One plate has to hold a model truck's motor to its gearbox and close the back of the spur gear's cover. Volume: 20,000 a year.

Datum: the gearbox's output axis, x to the right, y up. The spur gear's shaft, 5 mm thick, passes through at 36.4/18.1. The motor's axis is at 10.6/34.2 with a 12-tooth pinion; owners also fit 10 to 14 teeth, module 0.8, and must be able to set the mesh. The motor has a 13 mm boss, 2.5 mm high, and two M3 holes 25 mm apart, square to the line between the two shafts.

The gearbox takes M3 screws at -10/14, 28/-4.5 and 46/26. The cover's rim has a radius of 29.5 mm round the spur's shaft and 19 mm round the motor, and its M3 screws sit at -11.5/33 and 50/48.

The motor weighs 160 g, twists with 0.15 N m and gets hot. Keep 7 mm clear round the output axis.

A hot motor hanging from one face could make a plastic plate creep and spoil the mesh. I choose a 3 mm plate of die-cast aluminium A380, which stays stiff and draws heat from the motor.

One tooth more or less on the pinion moves the motor by 0.4 mm, so 10 to 14 teeth need 0.8 mm either way. Three parallel slots allow 1.5 mm either way along the line between the shafts. The middle one is 13.4 mm wide and guides the motor's boss; the outer two are 3.5 mm wide for its screws. The owner slides the motor until the mesh is right and tightens them.

The outline follows the cover's rim, so the plate closes it. One ear reaches the gearbox screw at -10/14, and a 10 mm boss carries the cover's screw at 50/48. The cover's screws form their own threads. Cast with 2 degrees of draft, a hole 2.7 mm wide at the cover would narrow to 2.5 mm at the back, where an M3 screw would jam: it needs about 2.75 mm. So both are drilled straight through at 2.75 mm after casting. The other holes have 2 degrees of draft and come out of the die finished.

CAD program (OpenSCAD, mm):

```openscad
// Motor plate.

$fn = 96;

PLAY = 0.2;
CLEAR = 3.3;
MODULE = 0.8;
FINE_MODULE = 0.5;
PINION_T = 12;
SPUR_T = 64;
TOP_T = 26;
LAY_T = 28;
TRANSFER_T = 15;
OUTPUT_T = 27;

function polar(r, angle) = r * [cos(angle), sin(angle)];

OUTPUT = [0, 0];
IDLER = OUTPUT + polar(MODULE * (OUTPUT_T + TRANSFER_T) / 2, 16);
LAY = IDLER + polar(MODULE * TRANSFER_T, 15);
MAIN = LAY + polar(FINE_MODULE * (LAY_T + TOP_T) / 2, 50);
MOTOR_WAY = 148;
MOTOR = MAIN + polar(MODULE * (SPUR_T + PINION_T) / 2, MOTOR_WAY);
MOTOR_SCREWS = [for (s = [-1, 1]) MOTOR + polar(s * 12.5, MOTOR_WAY + 90)];  // 540 motor: two M3, 25 apart
CASE_SCREWS = [[-10, 14], [28, -4.5], [46, 26]];
SPUR_COVER_SCREWS = [[-11.5, 33], [50, 48]];
PLATE = 3;
TAPER = 2;
EPS = 0.01;

// A round of the plate, narrowing upwards.
module drafted_round(r) {
    cylinder(h = PLATE, r1 = r, r2 = r - PLATE * tan(TAPER));
}

// A cutter through the plate, with radius r at the top and narrowing downwards.
module drafted_hole(r) {
    translate([0, 0, -EPS])
        cylinder(h = PLATE + 2 * EPS,
                 r1 = r - (PLATE + EPS) * tan(TAPER),
                 r2 = r + EPS * tan(TAPER));
}

module drafted_slot(length, d, angle) {
    hull()
        for (s = [-1, 1])
            translate(polar(s * (length - d) / 2, angle))
                drafted_hole(d / 2);
}

// The outline round spur and pinion.
module round_gears(spur, pinion) {
    hull() {
        translate(MAIN) drafted_round(spur, $fn = 240);
        translate(MOTOR) drafted_round(pinion, $fn = 240);
    }
}

// Centre of a fillet of radius r in corner p, between its neighbours a and b.
function fillet_centre(a, p, b, r) =
    let (u = (a - p) / norm(a - p), v = (b - p) / norm(b - p))
    p + (u + v) * r / abs(cross(u, v));

// A convex polygon with filleted corners.
module rounded_polygon(points, r) {
    n = len(points);
    hull()
        for (i = [0 : n - 1])
            translate(fillet_centre(points[(i + n - 1) % n], points[i], points[(i + 1) % n], r))
                drafted_round(r);
}

module ear() {
    rounded_polygon([[-14, 10], [-6, 10], [8, 22], [-6, 42], [-16, 36]], 2.5);
}

module boss() {
    translate(SPUR_COVER_SCREWS[1])
        cylinder(h = PLATE, d1 = 10, d2 = 9.8);
}

module plate() {
    round_gears(29.5, 19);
    ear();
    boss();
}

difference() {
    plate();

    translate(MAIN) drafted_hole(9 / 2);
    for (spot = CASE_SCREWS)
        translate(spot) drafted_hole((CLEAR + PLAY) / 2);
    translate(MOTOR) drafted_slot(3 + 13.4, 13.4, MOTOR_WAY);
    for (spot = MOTOR_SCREWS)
        translate(spot) drafted_slot(3 + 3.5, 3.5, MOTOR_WAY);

    for (spot = SPUR_COVER_SCREWS)
        translate([spot.x, spot.y, -EPS])
            cylinder(h = PLATE + 2 * EPS, d = 2.75);  // drilled after casting, for thread-forming M3 screws
}
```
